- Purpose: hold a robot's motor cable conduit well out to the right of the forearm, so that it crosses the elbow outside the link arm.
- Datum: middle of a milled pad on top of the forearm. The pad has two M8 threads 50 mm apart, in line with the reach.
- Conduit clamp: centred 380 mm out, standing on top. Its foot is 24 mm wide with two M8 screws 76 mm apart, on a line at 55° to the reach.
- Cable tie post: M8 stud, 140 mm out, from below.
- Tool hose: runs close by in a rubber sleeve. When the forearm folds over backward, the sleeve meets this arm and is pushed aside.
- Load: about 1 m of filled conduit, some 11 N at rest; allow 100 N in any direction at the clamp for jerks.
- Surroundings: foundry dust, indoors.
- Quantity: 1,500 a year.

A flat arm is enough here, because pad, clamp and post all lie on one level. I cut it by laser from 10 mm S355, round the edges of its outline, tap it and zinc plate it; there is no bend or weld.

The thickness gives the M8 screws 10 mm of thread in the plate itself, so the clamp needs no nuts. At the outer foot hole the plate is about 55 mm wide, 46 net. With 100 N on a 355 mm lever it sees 35,500 / (46 × 10² / 6) = 46 MPa, so strength is no concern.

The plate widens from 48 mm at the foot to 96 at the tip. The slanted clamp foot reaches 43 mm to each side, and so rests wholly on metal. The tip runs 42 mm past the clamp's centre. Corners are rounded by 8 and 12 mm, since hoses pass close by. That alone is not enough: the edges along the top and bottom faces come sharp from the laser, and would cut into the tool hose's sleeve where it rubs. So I round them by 1 mm all round the outline before plating; the clamp foot still rests wholly on flat metal, with 0.5 mm to spare.

The model, in build123d:

```python
"""Outrigger. Carries the motor cables across the link arm's plane, in the sector that the link arm never reaches"""

from collections import namedtuple
from math import asin, cos, degrees, radians, sin
from build123d import *

PITCH = {3: 0.5, 4: 0.7, 5: 0.8, 6: 1, 8: 1.25, 10: 1.5, 12: 1.75, 14: 1.5, 16: 2, 18: 1.5, 20: 2.5, 24: 2}  # M14, M18 and M24 are fine threads
CLEARANCE = {3: 3.4, 4: 4.5, 5: 5.5, 6: 6.6, 8: 9, 10: 11, 12: 13.5, 16: 17.5, 24: 26}
SUNK_HEAD = {6: 13.44, 16: 33.6}  # ISO 10642
BORE_CLIP, CLIP_GROOVE, CLIP_DEPTH = 2.5, 2.65, 1.5  # DIN 472, for bores of 68 to 75
HOSE_RIGHT = -380
Clamp = namedtuple("Clamp", "conduit bore up span")
BRANCH = Clamp(31, 42, 36, 76)
WAYS = {"+X": (1, 0, 0), "-X": (-1, 0, 0), "+Y": (0, 1, 0), "-Y": (0, -1, 0), "+Z": (0, 0, 1), "-Z": (0, 0, -1)}
HERE, FLIP = Location(), Rot(180, 0, 0)


def at(x, y, z, way="+Z"):
    """A place whose own z points that way. Its x is the frame's x, or y if it points along x."""
    return Plane((x, y, z), x_dir=(0, 1, 0) if "X" in way else (1, 0, 0), z_dir=WAYS[way]).location


def up(z):
    return Pos(0, 0, z)


def spin(angle):
    return Rot(0, 0, angle)


def polar(radius, angle):
    return radius * cos(radians(angle)), radius * sin(radians(angle))


def grid(place, xs, ys=(0,)):
    return [place * Pos(x, y) for x in xs for y in ys]


def both(size):
    return -size / 2, size / 2


def outline(points):
    """A polygon; a third number rounds that corner."""
    turn = sum(a[0] * b[1] - a[1] * b[0] for a, b in zip(points, [*points[1:], points[0]]))
    face = Face(Wire.make_polygon([p[:2] for p in (points if turn > 0 else points[::-1])]))
    for x, y, radius in (p for p in points if len(p) > 2):
        face = face.fillet_2d(radius, [face.vertices().sort_by_distance((x, y, 0))[0]])
    return face


def hull(d0, d1, length):
    """Two circles and their tangents: d0 at the origin, d1 at x = -length."""
    lean = 90 + degrees(asin((d0 - d1) / 2 / length))
    (ax, ay), (bx, by) = polar(d0 / 2, lean), polar(d1 / 2, lean)
    bx -= length
    return Face(Wire([Edge.make_three_point_arc((ax, -ay), (d0 / 2, 0), (ax, ay)), Edge.make_line((ax, ay), (bx, by)),
                      Edge.make_three_point_arc((bx, by), (-length - d1 / 2, 0), (bx, -by)), Edge.make_line((bx, -by), (ax, -ay))]))


def pad(place, sketch, z0, z1, mode=Mode.ADD):
    """The sketch extruded from z0 to z1 of the place."""
    extrude(place * up(min(z0, z1)) * sketch, abs(z1 - z0), dir=Plane(place).z_dir, mode=mode)


Holes = namedtuple("Holes", "name places d depth kind sink", defaults=("drilled", 0))
Groove = namedtuple("Groove", "name place d")
Notch = namedtuple("Notch", "name place d length")
LEAD_IN = 0.8


def tapped(name, places, size, depth):
    return Holes(name, places, size, depth, "tapped")


def passing(name, places, size, depth, sunk=False):
    return Holes(name, places, CLEARANCE[size], depth, sink=SUNK_HEAD[size] if sunk else 0)


def drill_size(holes):
    """Diameter and depth of the drill that goes first."""
    if holes.kind == "tapped":
        return round(holes.d - PITCH[holes.d], 2), holes.depth + 3 * PITCH[holes.d]
    if holes.kind == "bored":
        return holes.d - 0.5, holes.depth
    return holes.d - (holes.kind == "reamed") * (0.15 if holes.d < 13 else 0.25), holes.depth


def cutters(feature):
    """The solids that a seat or a set of holes takes away."""
    spun = lambda points: Solid.revolve(Rot(90, 0, 0) * outline(points), 360, Axis.Z)
    r = feature.d / 2
    if isinstance(feature, Holes):
        drill, deep = drill_size(feature)
        mouth = [(feature.sink / 2, 0), (r, r - feature.sink / 2)] if feature.sink else [(r, 0)]
        floor = [(drill / 2, -feature.depth), (drill / 2, -deep)] if deep > feature.depth else []
        hole = spun([(0, 0), *mouth, (r, -feature.depth), *floor, (0, -deep)])
        return [place * hole for place in feature.places]
    if isinstance(feature, Groove):
        return [feature.place * up(BORE_CLIP - CLIP_GROOVE) * Solid.make_cylinder(r + CLIP_DEPTH, CLIP_GROOVE)]
    if isinstance(feature, Notch):
        end = Pos(feature.length / 2, 0) * Solid.revolve(spin(-90) * Rot(90, 0, 0) * outline([(0, -r), (r + 1, 1), (0, 1)]), 180, Axis.Z)
        vee = Solid.extrude(at(-feature.length / 2, 0, 0, "+X") * outline([(0, -r), (r + 1, 1), (-r - 1, 1)]), (feature.length, 0, 0))
        return [feature.place * (vee + end + spin(180) * end)]
    if feature.tail:
        return [feature.place * Solid.extrude(hull(feature.d, *feature.tail), (0, 0, feature.height))]
    wall = [(r, feature.mouth - LEAD_IN), (r + LEAD_IN, feature.mouth), (r + LEAD_IN, feature.height + 1)] if feature.mouth else [(r, feature.height)]
    return [feature.place * spun([(feature.island / 2, 0), (r, 0), *wall, (feature.island / 2, wall[-1][1])])]


def machine(features):
    add([solid for feature in features for solid in cutters(feature)], mode=Mode.SUBTRACT, clean=False)


OUTRIGGER_TIE = at(-140, 0, 0, "-Z") * spin(32)
OUTRIGGER_PLATE = 10
OUTRIGGER_CLAMP = Pos(HOSE_RIGHT, 0, OUTRIGGER_PLATE) * spin(235)
OUTRIGGER_THREADS = tapped("clamp screws and tie post", [*grid(OUTRIGGER_CLAMP, both(BRANCH.span)), up(OUTRIGGER_PLATE) * OUTRIGGER_TIE * FLIP], 8, OUTRIGGER_PLATE + 3)

with BuildPart() as part:
    pad(HERE, outline([(42, -24, 8), (42, 24, 8), (HOSE_RIGHT - 42, 48, 12), (HOSE_RIGHT - 42, -48, 12)]), 0, OUTRIGGER_PLATE)
    fillet([e for face in part.faces().filter_by(Axis.Z) for e in face.edges()], 1)  # the tool hose's sleeve rubs here
    machine([passing("foot", grid(up(OUTRIGGER_PLATE), both(50)), 8, OUTRIGGER_PLATE), OUTRIGGER_THREADS])

result = part.part
```
